A lid for a spinning toy's hub, 300,000 a year. Datum: the control board's top face, which the lid holds down.

- Hub wall: bore 26.6 mm, outside 28.2 mm, top at +2.0. Notches open upward at -90 degrees (8.4 mm wide, over a USB socket whose top is at -0.55; the board's edge is cut straight there, 12.75 mm from the axis), 45 degrees (4.6 mm) and 225 degrees (2.4 mm, sill +0.7).
- Bosses for 1.2 x 6 mm screws with 2.3 mm heads: radius 10.8 mm, at 12.5 and 192.5 degrees, tops at -0.8.
- Plugs on the board, with their headers: up to +1.55, from radius 5.2 mm outward.
- Motor, 7 mm across: radius 7.2 mm at 112.5 degrees, its end between -0.8 and -0.1. It mustn't back out.
- Charge lamp: radius 9.0 mm at 261 degrees.
- Ball bearing, 6 mm outside, on the axis: +1.3 to +3.3. It must slide down 1 mm.
- Finger grip above: stops on the lid at +3.4. Its skirt, radius 12.25 to 12.75 mm, is then at +3.2.

The 20 g toy falls 1.5 m upside down onto that grip. Tools have no slides.

In the upside-down fall the grip strikes the middle of the lid, right above the board, so the lid has to give there and carry the load at its edge. It is injection moulded in PP, with a roof only 0.7 mm thick, its top at +2.8.

The central boss stands up to +3.4, where the grip stops. The roof then sinks 0.4 mm, and the grip's skirt lands on the edge, a wall 1.2 mm thick whose top is flat out to radius 12.8 mm. The bearing's seat is 6.03 mm, a sliding fit, and open at both ends, so the bearing can move down with the grip.

The plugs set the height of the roof and the edge, for the nearest header begins only 1.1 mm outside the boss. The sunken roof's underside comes down to +1.7 there, and clears the plugs by 0.15 mm. With the roof and the edge 0.1 mm lower, the roof would sink 0.5 mm, to +1.5 underneath, 0.05 mm below the plugs' tops.

Three tongues close the hub's notches, which therefore need no slides. Their unlike widths allow only one way round. The widest reaches down to just above the socket.

Two ribs end at +0.1, clear of the longest motor but in the way of one working loose. Two sunk posts take the screws and put their clamping force straight onto the board. A 1.4 mm hole shows the charge lamp.

The part in CadQuery (millimetres):

```python
"""Hub cover. Stands on the board's top face, which is at z = 0.

The constants' heights (_H, and the notches' sills) count from a level 20.6 mm (COVER_H) below that face.
COVER_SCREW_ANGLE and CHARGE_LAMP count from the motor's direction, DRIVE_ANGLE.
"""

import cadquery as cq

RIM_R = 42.5
VANES = 8
PITCH_ANGLE = 360 / VANES
CATCH_ANGLE = -112.5  # a catch on the toy's outer rim; the rim's screws, not the lid's, start one pitch on
SCREW_ANGLE = CATCH_ANGLE + PITCH_ANGLE
SCREW_HEAD_T = 1
SCREW_CLEAR = 1.5
SCREW_SINK = 2.6
BOSS_D = 2.8
HUB_R = 14.3
HUB_TOP_H = 22.6
SOCKET_ANGLE, SWITCH_ANGLE, KEY_ANGLE, STRIP_ANGLE = -90, 45, -135, SCREW_ANGLE
NOTCHES = [(SOCKET_ANGLE, 8.4, 16.7), (SWITCH_ANGLE, 4.6, 18.2), (KEY_ANGLE, 2.4, 21.3)]  # angle, width, sill
DRIVE_ANGLE = STRIP_ANGLE + 180
COVER_SCREW_R, COVER_SCREW_ANGLE = 10.8, 80  # two, opposite each other
UPPER_BEARING_D = 6
UPPER_SEAT_D, UPPER_BOSS_R, UPPER_BOSS_H = UPPER_BEARING_D + 0.03, 4, (22.4, 24)  # a sliding fit, open at both ends
SEAT_LEAD_IN = 0.3
MODULE = 0.4
PINION_TEETH = 9
GEAR_TEETH = 27
CENTRES = MODULE * (PINION_TEETH + GEAR_TEETH) / 2
MOTOR_D = 7
MOTOR_L = 16
MOTOR_H = 3.8
MOTOR_STOP_Y, MOTOR_STOP_T, MOTOR_STOP_GAP = 1.2, 1, 0.9  # two ribs of the cover keep the gears in mesh, and clear a motor 16.7 long
BOARD_T = 0.8
BOARD_H = 19.8
CHARGE_LAMP = (-7.7, 4.7)
SOCKET_R = 13.4
SOCKET_FLARE = 0.25
SOCKET_OVERHANG = 0.65
COVER_R, COVER_T, COVER_TOP_H, LAMP_HOLE = 13.2, 0.7, 23.4, 1.4  # high enough for the sunken roof to clear the plugs
COVER_SKIRT, COVER_CHAMFER = 1.2, 0.4  # the edge is flat where the finger grip's skirt lands
COVER_H = BOARD_H + BOARD_T
COVER_SCREW_H = COVER_TOP_H - SCREW_HEAD_T - 0.1


def turned(profile):
    """A solid of revolution from (radius, height) corners."""
    return cq.Workplane("XZ").polyline(profile).close().revolve(360, (0, 0, 0), (0, 1, 0))


def tapered(rows):
    """A drafted block through level rectangles (height, x from, x to, width)."""
    side = [(end, h) for h, _, end, _ in rows] + [(start, h) for h, start, _, _ in rows[::-1]]
    front = [(width / 2, h) for h, _, _, width in rows] + [(-width / 2, h) for h, _, _, width in rows[::-1]]
    return (
        cq.Workplane("XZ").polyline(side).close().extrude(RIM_R, both=True)
        .intersect(cq.Workplane("YZ").polyline(front).close().extrude(2 * RIM_R, both=True))
    )


def turn(body, angle):
    """The body turned about the hub's axis."""
    return body.rotate((0, 0, 0), (0, 0, 1), angle)


top, foot, mouth = (h - COVER_H for h in (COVER_TOP_H, *UPPER_BOSS_H))
seat_r, roof, inner = UPPER_SEAT_D / 2, top - COVER_T, COVER_R - COVER_SKIRT

start, width = SOCKET_R - SOCKET_OVERHANG + 0.2, NOTCHES[0][1] - 0.2
tongues = turn(tapered([(SOCKET_FLARE + 0.15 - BOARD_T, start, 15, width), (0, start, 15, width)]), SOCKET_ANGLE)
for angle, width, sill in NOTCHES:
    bottom = max(sill + 0.2 - COVER_H, 0)
    tongue = tapered([(bottom, 12.4, 15, width - 0.2), (HUB_TOP_H - COVER_H + 0.05, 12.4, 15, width - 0.1)])
    tongues = tongues.union(turn(tongue, angle))
tongues = (
    tongues
    .intersect(cq.Workplane("XY").circle(HUB_R - 0.1).extrude(top, both=True))
    .cut(cq.Workplane("XY", origin=(0, 0, 0.2)).circle(COVER_R - 0.4).extrude(top))
)

cover = turned([
    (seat_r, mouth - SEAT_LEAD_IN), (seat_r + SEAT_LEAD_IN, mouth), (UPPER_BOSS_R, mouth), (UPPER_BOSS_R + 0.1, top),
    (COVER_R - COVER_CHAMFER, top), (COVER_R, top - COVER_CHAMFER), (COVER_R - 0.02, 0.3), (COVER_R - 0.15, 0), (inner, 0), (inner - 0.03, roof),
    (UPPER_BOSS_R + 0.1, roof), (UPPER_BOSS_R - 0.1, foot), (seat_r, foot),
]).union(tongues)

tip, start = MOTOR_H + MOTOR_L + MOTOR_STOP_GAP - COVER_H, CENTRES + MOTOR_D / 2 - 1.1
stop = tapered([(tip, start, COVER_R - 0.8, MOTOR_STOP_T), (roof + 0.1, start - 0.05, COVER_R - 0.75, MOTOR_STOP_T + 0.08)])
for side in (1, -1):
    cover = cover.union(turn(stop.translate((0, side * MOTOR_STOP_Y, 0)), DRIVE_ANGLE))

boss = turned([
    (0, 0), (BOSS_D / 2 + 0.1, 0), (BOSS_D / 2 + 0.25, 0.6), (SCREW_SINK / 2 + 0.9, 1.3),
    (SCREW_SINK / 2 + 0.9, roof + 0.1), (0, roof + 0.1),
]).translate((COVER_SCREW_R, 0, 0))
for angle in (COVER_SCREW_ANGLE, COVER_SCREW_ANGLE + 180):
    cover = cover.union(turn(boss, DRIVE_ANGLE + angle))

drive_top = cq.Workplane("XY", origin=(0, 0, top)).transformed(rotate=(0, 0, DRIVE_ANGLE))
cover = (
    cover.copyWorkplane(drive_top)
    .polarArray(COVER_SCREW_R, COVER_SCREW_ANGLE, 360, 2)
    .cboreHole(SCREW_CLEAR, SCREW_SINK, COVER_TOP_H - COVER_SCREW_H, top)
)
cover = cover.copyWorkplane(drive_top).pushPoints([CHARGE_LAMP]).hole(LAMP_HOLE, COVER_T + 0.05)

result = cover
```
